One side plate of a drive wheel's fork, on the side without gears. It hangs under a 10 mm steel plate and holds one end of the axle.

Datum: the axle, and the plate's inner face toward the wheel. The steel plate's underside is 81 mm above the axle. M8 × 25 bolts come down through it at ±85 mm, and 6 mm dowels at ±25 mm, all 10 mm out from the inner face. The bearing is 52 across and 15 wide, starting at the inner face. The axle end stands 16 mm out. The opposite bearing slides in its seat too: a shoulder there stops the axle one way, and this part must stop it the other way, with 0.3 mm of float in all. The part must pull off its bearing by hand for a tyre change.

Loads: 1,150 N upward, and 625 N sideways when the tyre skids. The floor is 75 mm below the axle; keep 20 mm clear. 50 yearly.

Everything meets in one thick plate, so I mill it from 20 mm 6061-T6 in two set-ups, then drill and tap its top edge.

The thickness comes from the bearing: a 15.3 mm deep seat gives the 0.3 mm float and leaves a 4.7 mm shoulder. The seat is 52.02 mm, a sliding fit, with a chamfered mouth so that the plate goes on and off by hand. A 44 mm hole runs right through and clears the axle's end.

The same 20 mm leaves 6 mm of metal on each side of the M8 threads. The bolts get 15 mm of thread, which aluminium needs. A 625 N side load at the axle puts 625 × 81 = 51 N m on the top edge. Over half the thickness, that is 2.5 kN a bolt.

The outline is 190 mm wide at the bolts and tapers to 56 mm below the bearing. It ends 40 mm under the axle, 35 mm above the floor.

CAD program (build123d, mm):

```python
"""Plain cheek."""

from build123d import *

Y = Vector(0, 1, 0)
Z = Vector(0, 0, 1)
SIDES = (-1, 1)
WHEEL_D = 150
AXLE_Z = WHEEL_D / 2
WHEEL_BEARING = (25, 52, 15, 33.6)
CHEEK_T = 20
CHEEK_EYE = 44
CHEEK_HALF = 95
CHEEK_EAR = 26
CHEEK_SCREW_Y = 85
CHEEK_DOWEL_Y = 25
HOLDER_Z = 156
SEAT_PLAY = 0.02
END_PLAY = 0.3
PITCH = {3: 0.5, 4: 0.7, 5: 0.8, 6: 1, 8: 1.25, 10: 1.5, 12: 1.75}


def boss(d, spots, way, length, mode=Mode.ADD):
    """A cylinder from each spot along way."""
    with Locations(*[Plane(tuple(Vector(s)), z_dir=way) for s in spots]):
        Cylinder(d / 2, length, align=(Align.CENTER, Align.CENTER, Align.MIN), mode=mode)


def holes(d, spots, way, depth, sink=0, point=False):
    """Holes from each spot along way, with a countersink of that size, or ending in the drill's point."""
    boss(d, spots, way, depth, Mode.SUBTRACT)
    cones = [(0, sink / 2, d / 2, (sink - d) / 2)] * bool(sink) + [(depth, d / 2, 0, 0.3 * d)] * point
    for down, r0, r1, high in cones:
        with Locations(*[Plane(tuple(Vector(s) + way * down), z_dir=way) for s in spots]):
            Cone(r0, r1, high, align=(Align.CENTER, Align.CENTER, Align.MIN), mode=Mode.SUBTRACT)


def tap_drill(d):
    return round(d - PITCH[d] + 0.01, 1)


def tapped(d, spots, way, depth):
    """Blind threads, drilled three pitches deeper."""
    holes(tap_drill(d), spots, way, depth + 3 * PITCH[d], point=True)
    holes(d, spots, way, depth)


def cheek(outline, screws, end_play=0):
    """A bearing plate about the axle, its inner face on z = 0 and y up."""
    top = HOLDER_Z - AXLE_Z
    with BuildSketch() as face:
        Polygon(*outline, align=None)
        fillet(face.vertices().filter_by(lambda v: v.Y < top - 1), 10)
    extrude(face.sketch, CHEEK_T, dir=Z)
    holes(WHEEL_BEARING[1] + SEAT_PLAY, [(0, 0, 0)], Z, WHEEL_BEARING[2] + end_play, sink=WHEEL_BEARING[1] + 1)
    holes(CHEEK_EYE, [(0, 0, 0)], Z, CHEEK_T)
    tapped(8, [(x, top, CHEEK_T / 2) for x in screws], -Y, 18)
    holes(6, [(s * CHEEK_DOWEL_Y, top, CHEEK_T / 2) for s in SIDES], -Y, 13, point=True)


top = HOLDER_Z - AXLE_Z
with BuildPart() as p:
    cheek([(-CHEEK_HALF, top), (-CHEEK_HALF, top - CHEEK_EAR), (-28, -40), (28, -40), (CHEEK_HALF, top - CHEEK_EAR), (CHEEK_HALF, top)], (-CHEEK_SCREW_Y, CHEEK_SCREW_Y), END_PLAY)

result = p.part
```
